Design the output shaft and last gear of an RC servo, 50,000 a year. It swings 95 degrees each way, at up to 50 rpm, and must bear a stall of 1.47 N m. Heights are from the servo's base.

- Bearings: 5 x 9 x 2.5 from 19.75 up, its inner ring 6.0 across; 6 x 12 x 3 from 35.3 up. A rubber ring seals on the shaft just above.
- Drive: a steel pinion, 11 teeth, module 0.5, shift 0.3, at 11.0 mm centres, face 27.3 to 32.9. Its teeth are thinned by 0.03 for backlash. Ratio 3.
- From 32.9 to 34.8 a wheel of 14.8 mm diameter turns on the pinion's axis, and from 24.2 to 25.0 one of 15.6 mm.
- The end, at 43.9, has the standard 25-tooth servo spline, 5.9 across, and an M3 thread for a 6 mm screw.
- From below, a potentiometer's blade, 1.48 thick on a 3 mm round, reaches 22.0. It must follow without play. At mid-travel its long side points at the stop pin.
- A 2.02 mm stop pin hangs down 5.6 from the axis. The stops' tops are at 26.4.
- The gear room's radius is 8.7 at 26.6, narrowing to 8.64 at 32.4.

Gear and shaft are one piece, so no joint has to carry the 1.47 N m. It is turned from brass CW617N bar, drawn to temper R430, then splined and hobbed.

The ratio asks for 33 teeth. A shift of -0.3 balances the pinion's and keeps the centres at 11.0. The wheel is 17.0 across, at least 0.14 clear of the room, and 5.5 thick. The tooth force is 1.47 / 0.00825 = 178 N. That gives about 230 MPa in the root notch, by estimate, against a yield of 220 or more, so a stall may yield it locally.

Above the wheel the collar is 6.8 across, 0.2 clear of the neighbouring wheel. It ends 0.25 below the upper bearing as end play. Below, a 5.8 mm shoulder, 0.3 clear of the 15.6 mm wheel, rests on the lower bearing's inner ring.

At the spline's root, 5.25 mm with the M3 hole inside, the torsion is 58 MPa.

The blade's slot is 1.5 x 3.55. Its round ends pinch the blade's corners by 0.04, which removes the play.

The model, in CadQuery:

```python
"""Output gear. Z = 0 is the underside of its teeth, 26.9 above the servo's base."""

import math
import cadquery as cq

STAGE_4 = (0.5, (11, 0.3, 6.8), (33, -0.3, 17.0))
PRESSURE_ANGLE = 20
BACKLASH = 0.06
WHEEL_3_T = 1.9
OUTPUT_T = 5.5
END_PLAY, TIER_GAP, OUTPUT_Z = 0.25, 0.5, 26.9
WHEEL_3_Z = OUTPUT_Z + OUTPUT_T + TIER_GAP
UPPER_BEARING_Z = WHEEL_3_Z + WHEEL_3_T + TIER_GAP
SPLINE_D, SPLINE_ROOT_D, SPLINE_TEETH = 5.9, 5.25, 25  # 25T servo spline: grooves of 90 degrees
SPLINE_TOP, SPLINE_L, SPLINE_RUN_OUT, SPLINE_CHAMFER = 43.9, 3.9, 0.6, 0.35
UPPER_BEARING, LOWER_BEARING = (6.0, 12.0, 3.0, 0.85), (5.0, 9.0, 2.5, 0.5)  # open MR126 and MR95: bore, outside, width, thickness of a ring
LOWER_BEARING_Z = 19.75
JOURNAL_PLAY = 0.01
SEAT_LEAD_IN = 0.3
JOURNAL_LEAD_IN = 0.2
JOURNAL_D, LOWER_JOURNAL_D = UPPER_BEARING[0] - JOURNAL_PLAY, LOWER_BEARING[0] - JOURNAL_PLAY
COLLAR_D, COLLAR_TOP = 6.8, UPPER_BEARING_Z - END_PLAY
SPIGOT_D, SPIGOT_END, SHAFT_END = 5.8, LOWER_BEARING_Z + LOWER_BEARING[2], LOWER_BEARING_Z + 0.1  # the shaft below the wheel
TAP_D, TAP_DRILL, TAP_DEPTH, TAP_DRILL_DEPTH = 3.0, 2.5, 6.4, 7.3  # M3
KEY_W, KEY_L, KEY_DEPTH = 1.5, 3.55, 2.3  # slot for the potentiometer's blade: its round ends pinch the blade's four corners by 0.04, a light push fit without play
STOP_R = 5.6
STOP_HOLE = 2.0


def polar(r, degrees):
    return r * math.cos(math.radians(degrees)), r * math.sin(math.radians(degrees))


def wheel_of(stage):
    return stage[0], *stage[2], 0 if stage == STAGE_4 else BACKLASH


def tip_d(gear):
    return gear[3]


def root_d(gear):
    module, teeth, shift, _, _ = gear
    return module * (teeth - 2.5 + 2 * shift)


def half_tooth(gear, r):
    """Half the angle that an involute tooth spans at radius r, in degrees."""
    module, teeth, shift, _, thinning = gear
    a = math.radians(PRESSURE_ANGLE)
    at_r = math.acos(min(1, module * teeth / 2 * math.cos(a) / r))
    thickness = module * (math.pi / 2 + 2 * shift * math.tan(a)) - thinning
    return math.degrees(thickness / (module * teeth) + math.tan(a) - a - math.tan(at_r) + at_r)


def toothed(gear):
    """Section of a spur gear, with a tooth on +X."""
    module, teeth = gear[:2]
    root, tip = root_d(gear) / 2, tip_d(gear) / 2
    start = max(root, module * teeth / 2 * math.cos(math.radians(PRESSURE_ANGLE)))
    foot = start if start > root + 0.08 else root
    pitch = 360 / teeth

    def flank(r, side, mid):
        return polar(r, mid + side * half_tooth(gear, r))

    section = cq.Workplane("XY").moveTo(*flank(root, -1, 0))
    for k in range(teeth):
        mid = k * pitch
        if foot > root:
            section = section.lineTo(*flank(foot, -1, mid))
        section = (
            section.threePointArc(flank((foot + tip) / 2, -1, mid), flank(tip, -1, mid))
            .threePointArc(polar(tip, mid), flank(tip, 1, mid))
            .threePointArc(flank((foot + tip) / 2, 1, mid), flank(foot, 1, mid))
        )
        if foot > root:
            section = section.lineTo(*flank(root, 1, mid))
        section = section.threePointArc(polar(root, mid + pitch / 2), flank(root, -1, mid + pitch))
    return section.close()


def spline_groove(root_r, z):
    """Section of one groove of the spline, on +X."""
    return cq.Wire.makePolygon(
        [cq.Vector(root_r, 0, z), cq.Vector(root_r + 0.4, -0.4, z), cq.Vector(root_r + 0.4, 0.4, z)], close=True
    )


def turned(profile):
    """A half section in (radius, height), revolved about Z."""
    return cq.Workplane("XZ").polyline(profile).close().revolve(360, (0, 0, 0), (0, 1, 0))


top, collar_top, shoulder, end = (z - OUTPUT_Z for z in (SPLINE_TOP, COLLAR_TOP, SPIGOT_END, SHAFT_END))
gear = toothed(wheel_of(STAGE_4)).extrude(OUTPUT_T)

# Shaft
spline_r, neck, lower_r = SPLINE_D / 2, top - SPLINE_L, LOWER_JOURNAL_D / 2
gear = gear.union(turned([
    (0, end), (lower_r - SEAT_LEAD_IN, end), (lower_r, end + SEAT_LEAD_IN), (lower_r, shoulder), (SPIGOT_D / 2, shoulder), (SPIGOT_D / 2, 0), (COLLAR_D / 2, 0),
    (COLLAR_D / 2, collar_top), (JOURNAL_D / 2, collar_top), (JOURNAL_D / 2, neck - JOURNAL_LEAD_IN), (spline_r, neck),
    (spline_r, top - SPLINE_CHAMFER), (spline_r - SPLINE_CHAMFER, top), (0, top),
]))

# 25T servo spline: the grooves run out above the journal
groove = cq.Workplane(obj=cq.Solid.makeLoft([
    spline_groove(spline_r + 0.02, neck),
    spline_groove(SPLINE_ROOT_D / 2, neck + SPLINE_RUN_OUT),
    spline_groove(SPLINE_ROOT_D / 2, top + 1),
], True))
for k in range(SPLINE_TEETH):
    gear = gear.cut(groove.rotate((0, 0, 0), (0, 0, 1), k * 360 / SPLINE_TEETH))

# M3 hole of the horn screw
cone = TAP_DRILL / 2 / math.tan(math.radians(70))
gear = gear.cut(turned([
    (0, top), (TAP_D / 2, top), (TAP_D / 2, top - TAP_DEPTH), (TAP_DRILL / 2, top - TAP_DEPTH),
    (TAP_DRILL / 2, top - TAP_DRILL_DEPTH), (0, top - TAP_DRILL_DEPTH - cone),
]))

# Slot for the potentiometer shaft and hole of the stop pin
gear = gear.cut(cq.Workplane("XY", origin=(0, 0, end)).slot2D(KEY_L, KEY_W).extrude(KEY_DEPTH))
gear = gear.cut(cq.Workplane("XY").center(-STOP_R, 0).circle(STOP_HOLE / 2).extrude(OUTPUT_T))

result = gear
```
